A pouch cell in a rolling toy needs something to stop it rattling that still lets it swell a little with age.

The cell's large face is 20 mm wide and 25 mm high. It stands about 0.7 mm from a plain plastic wall, with a motor behind that wall. Two 0.7 mm leads cross the gap 9 mm above the face's centre and must not be pinched. Cell and pad go down into the pocket together from above, so the pad has to stay put on the way in. The toy gets knocked about indoors. 200,000 a year.

A soft pad that is always slightly squeezed does both jobs. I use self-adhesive EVA foam, 1 mm thick. In a 0.7 mm gap it is compressed by about 30 %, so it holds the cell still and can give further as the cell swells. The adhesive keeps it on the cell while both slide into the pocket.

A 15 mm square centred on the face ends 7.5 mm above the centre, more than 1 mm below the leads, and covers nearly half of the face. Being square, it can go on either way round. The corners are rounded by 1 mm so that they do not lift. It is cut from strip on a steel-rule die.

CAD program (CadQuery, mm):

```python
"""Foam pad."""

import cadquery as cq

FOAM_SIZE, FOAM_THICK, FOAM_ROUND = 15, 1, 1

result = (
    cq.Workplane("XY")
    .rect(FOAM_SIZE, FOAM_SIZE)
    .extrude(FOAM_THICK)
    .edges("|Z")
    .fillet(FOAM_ROUND)
)
```
